Ten tubes of calibration standard stand in a row behind an autosampler's sample racks. This part keeps them upright.

Datum: its seat in a polypropylene tray, z = 0; x forward from the housing's front, y from the tray's centre line.

- Tubes: 29 across, 114 long, conical tips seated in the tray at x = 38, y = -156 to 199.5, pitch 39.5. About 60 g each when full.
- Tray recess: 55.2 x 439.6, 1 deep, centred at x = 39, y = 0.
- Sample racks begin at x = 68.
- A wash station hangs at x = 30, y = -200. Its holder fills x = 2.5 to 35 and y = -210.5 to -189.5, down to 23 above the seat.
- The station lifts straight out with a hose barb at its foot pointing forward to x = 52, carrying a 5 mm hose.
- Acid drips must run off into the tray and be easy to wipe up.
- 500 a year.

The tray already seats the tips, so this piece only has to stop the tubes leaning. A channel of 2 mm polypropylene does that: laser-cut flat, then bent hot along two lines. It needs no mould, and being the tray's material it can be welded there.

The channel is 54 mm wide and 436 long, which leaves 2 mm to the sample racks. Its top lies 51 mm up, a little under half a tube's height. Holes of 30.5 mm give the 29 mm tubes 1.5 mm of play. Both ends are open, so a cloth passes through once the tubes are out. It is needed: drips that fall through the holes stay in the recess, which lies 1 mm below the tray's floor and holds some 20 mL before any runs out at the ends.

At the left end the top and rear wall are cut back to x = 45, which clears the station's holder by at least 9.5 mm. A way 20 mm wide runs on to x = 60 for the barb and its hose. The front wall stays whole past both cuts.

CAD program (build123d, mm):

```python
"""Standards rack. Origin: on its seat in the tray, below the cover's front. A channel with open ends."""

from build123d import *

Z = Vector(0, 0, 1)
BELOW = (Align.CENTER, Align.CENTER, Align.MAX)
SIDES = (-1, 1)
BASE_Y = 12
BASE_T = 3
FOOT_H = 15
POWDER_COAT = 0.07
PAN = FOOT_H + BASE_T + POWDER_COAT
TRAY_FLOOR = 6
PANEL_DEEP = 1
STANDARDS_L, STANDARDS_X, STANDARDS_TOP, STANDARDS_T = 436, (12, 66), 74, 2
STANDARD_X, STANDARD_Y, STANDARD_PITCH, TUBE_HOLE = 38, -144, 39.5, 30.5
STANDARD_SPOTS = [(STANDARD_X, STANDARD_Y - BASE_Y + k * STANDARD_PITCH) for k in range(10)]
STANDARDS_NOTCH, STANDARDS_SEAT = (45, -168), PAN + TRAY_FLOOR - PANEL_DEEP
BARB_WAY, BARB_WAY_W = 60, 20  # the rinse station's inlet barb and its hose lift out through here
RINSE_Y = -188


def patch(u, v, radius=0, mode=Mode.ADD):
    """A rectangle in the open sketch, from u[0] to u[1] and v[0] to v[1]."""
    with Locations((sum(u) / 2, sum(v) / 2)):
        if radius:
            RectangleRounded(abs(u[1] - u[0]), abs(v[1] - v[0]), radius, mode=mode)
        else:
            Rectangle(abs(u[1] - u[0]), abs(v[1] - v[0]), mode=mode)


def drill(places, d, depth, lead_in=0):
    """Holes in the open part, from each place down its -z."""
    with Locations(*places):
        Cylinder(d / 2, depth, align=BELOW, mode=Mode.SUBTRACT)
        if lead_in:
            Cone(d / 2, d / 2 + lead_in, lead_in, align=BELOW, mode=Mode.SUBTRACT)


def folded(points, t, radius=None):
    """Section of a sheet of thickness t, folded square along these points of its middle line."""
    radius = radius or t
    points = [Vector(*p) for p in points]
    ways = [(b - a).normalized() for a, b in zip(points, points[1:])]
    lefts = [Z.cross(w) * (t / 2) for w in ways]
    shifts = [lefts[0], *(a + b for a, b in zip(lefts, lefts[1:])), lefts[-1]]
    with BuildSketch() as section:
        Polygon(*[p - s for p, s in zip(points, shifts)], *[p + s for p, s in zip(points, shifts)][::-1], align=None)
        for p, s, a, b in zip(points[1:], shifts[1:], ways, ways[1:]):
            inward = s * a.cross(b).Z
            fillet(section.vertices().sort_by_distance(p + inward)[0], radius)
            fillet(section.vertices().sort_by_distance(p - inward)[0], radius + t)
    return section.sketch


t, (back, front), top = STANDARDS_T, STANDARDS_X, STANDARDS_TOP - STANDARDS_SEAT
with BuildPart() as rack:
    with BuildSketch(Plane.XZ):
        add(folded([(back + t / 2, 0), (back + t / 2, top - t / 2), (front - t / 2, top - t / 2), (front - t / 2, 0)], t))
    extrude(amount=STANDARDS_L / 2, both=True)
    with BuildSketch():  # room for the rinse station
        patch((0, STANDARDS_NOTCH[0]), (-STANDARDS_L, STANDARDS_NOTCH[1] - BASE_Y), radius=6)
        patch((0, BARB_WAY), [RINSE_Y - BASE_Y + s * BARB_WAY_W / 2 for s in SIDES], radius=6)
    extrude(amount=top, mode=Mode.SUBTRACT)
    drill([(x, y, top) for x, y in STANDARD_SPOTS], TUBE_HOLE, t)  # 50 mL conical tubes

result = rack.part
```
